Please design the case that holds one check valve of a bellows pump. It screws into a pocket in the PFA pump head, and the same case must serve suction and delivery.

Measured from the pocket's floor, the bore is 34.0 mm for the first 4 mm, and M36 x 1.5 runs from 6.5 mm to the mouth at 23 mm. The floor has an 18 mm valve seat. The poppet is 29.6 mm across its guides and 34 mm long from its seating plane, needs 6 mm of lift, and closes with a 45° cone on an 18 mm hole. It may face either way. A spring of 24 mm outside diameter stands behind it.

Keep within 26 mm of the case's axis and 59 mm of the floor, where the bellows moves. The liquid is hot acid, ammonia, peroxide or pure water, to 100 °C, with no metal or rubber allowed. Inside pressure can exceed outside by 5 bar. Quantity: 2,400 a year.

Only a fluoroplastic stands these liquids. PTFE cannot be injection moulded, so the case is turned from bar, with thread, bore and seat in one chucking to keep them in line.

A 30 mm bore gives the poppet 0.2 mm a side. It ends 40 mm from the pocket's floor, so a 34 mm poppet lifts 6 mm. The end wall has an 18 mm hole with a 45° bevel inside. With the poppet facing it, that hole is the delivery seat; with the poppet turned round, it is the suction outlet.

No rubber is allowed, so the nose is 34.1 mm in the 34.0 mm bore, and pressure inside swells it tighter. The shoulder lands on the head while the nose is still 0.2 mm off the floor.

The thread relief is the thinnest loaded section, 34 mm outside. At 5 bar it carries 0.5 x 707 = 353 N on 201 mm², or 1.8 MPa, lengthwise. Round its 2 mm wall the pull is greater: 0.5 x 30 / (2 x 2) = 3.75 MPa. PTFE yields at about 10 MPa cold and roughly half that at 100 °C, so the relief holds, but with little to spare when hot. If it creeps, the head's thread, about 0.2 mm outside it, stops it. Spanner flats 36 mm apart sit at the outer end, clear of the head. The end stands 44 mm from the floor, which leaves 15 mm for flow.

The model, in CadQuery:

```python
"""Valve case. Its nose is tight in the head, and the liquid presses it tighter; the hole in its end is a discharge seat, or a suction valve's outlet."""

import cadquery as cq

SEAL_FIT = 0.1  # interference of the wetted seals
SEAT_D = 18
SEAT_BEVEL = 1
CASE_D, CASE_BORE, CASE_ROOM, CASE_L, CASE_NECK, CASE_FLATS, CASE_FLAT_L = 40, 30, 40, 44, 34, 36, 8
CASE_THREAD = 36
POCKET_DEPTH = 23
CASE_GAP = 0.2
CASE_NOSE = 10
CASE_RELIEF = 3


def turned(*points):
    """A body of revolution about z, from (diameter, z) corners."""
    return (
        cq.Workplane("XZ")
        .polyline([(d / 2, z) for d, z in points])
        .close()
        .revolve(360, (0, 0, 0), (0, 1, 0))
    )


relief, nose = POCKET_DEPTH - CASE_RELIEF, CASE_NECK + SEAL_FIT
case = turned((CASE_BORE, CASE_GAP), (nose - 1, CASE_GAP), (nose, CASE_GAP + 1), (nose, CASE_NOSE - 1), (CASE_THREAD, CASE_NOSE), (CASE_THREAD, relief), (CASE_NECK, relief),
              (CASE_NECK, POCKET_DEPTH), (CASE_D, POCKET_DEPTH), (CASE_D, CASE_L - 1), (CASE_D - 2, CASE_L), (SEAT_D, CASE_L),
              (SEAT_D, CASE_ROOM + SEAT_BEVEL), (SEAT_D + 2 * SEAT_BEVEL, CASE_ROOM), (CASE_BORE, CASE_ROOM))
flats = (
    cq.Workplane("XY", origin=(0, 0, CASE_L))
    .rarray(CASE_FLATS + 10, 1, 2, 1)
    .rect(10, CASE_D)
    .extrude(-CASE_FLAT_L)
)

result = case.cut(flats)
```
